- Passes a motor's push to the bar that moves eight pistons in a pipette's removable head.
- Datum: the bar's top face, y = 0, on the pipette's axis. The bar's plate there is 1.6 mm thick with a 2 mm hole; no play is allowed between bar and rod.
- A lead screw, 3 mm across, presses on the rod's top at y 45.5 with up to 20 N. It isn't attached.
- A return spring, 6.4 mm outside and 5.2 mm inside, pushes the rod up from y 6.2. Its upper end bears at y 44, with 11 N at most.
- Rod and spring work in a neck tube: 4.5 mm hole up to y 6.2, then a bore of 6.6 mm widening to 7.3 mm at y 45.
- Stroke 18.5 mm down.
- Autoclaved at 121 °C for 20 minutes.
- Yearly need: 10,000.

PEI keeps its stiffness at 121 °C and moulds to size in one shot, head included. A steel rod would need a tapped end.

The shank is 4 mm, which leaves 0.25 mm a side in the neck's hole and 0.6 mm inside the spring. As a pin-ended column 44 mm long it buckles at about 200 N, ten times the screw's push. The head is 1.5 mm thick and as wide as the spring, 6.4 mm, so that it covers the last coil and still clears the bore. The spring's 11 N shears it at only about 0.6 MPa.

To rule out play at the bar, the rod is clamped to it by a tapping screw from below. A 6 mm screw leaves 4.4 mm in the rod after the bar's plate; the 1.45 mm pilot hole is 5.2 mm deep, so the point never bottoms.

The part in CadQuery (millimetres):

```python
"""Pushrod. Screwed to the pushbar, so that no motion is lost between them.

The bar's top face, y = 0 in the brief, lies at y = -27.2 here; y points up in both."""

import cadquery as cq

DRAFT = 0.6
PILOT_D = 1.45
HEAD_SCREW = 6
PUSHBAR_Y = -27.2
PUSHBAR_PLATE = 1.6
PUSHROD_D, PUSHROD_TOP, PUSHROD_HEAD = 4, 18.3, 1.5
NECK_FLOOR = -21
RETURN_SPRING = (0.6, 6.4, 23, 62, PUSHROD_TOP - PUSHROD_HEAD - NECK_FLOOR)


def across(y):
    """The plane square to the pipette's axis at y, facing up, toward the lead screw."""
    return cq.Workplane("ZX", origin=(0, y, 0))


under = PUSHROD_TOP - PUSHROD_HEAD
rod = across(PUSHBAR_Y).circle(PUSHROD_D / 2).extrude(under - PUSHBAR_Y)
head = across(under).circle(RETURN_SPRING[1] / 2).extrude(PUSHROD_HEAD)

depth = HEAD_SCREW - PUSHBAR_PLATE + 0.8
pilot = across(PUSHBAR_Y - 1).circle(PILOT_D / 2).extrude(depth + 1, taper=DRAFT)

result = rod.union(head).cut(pilot)
```
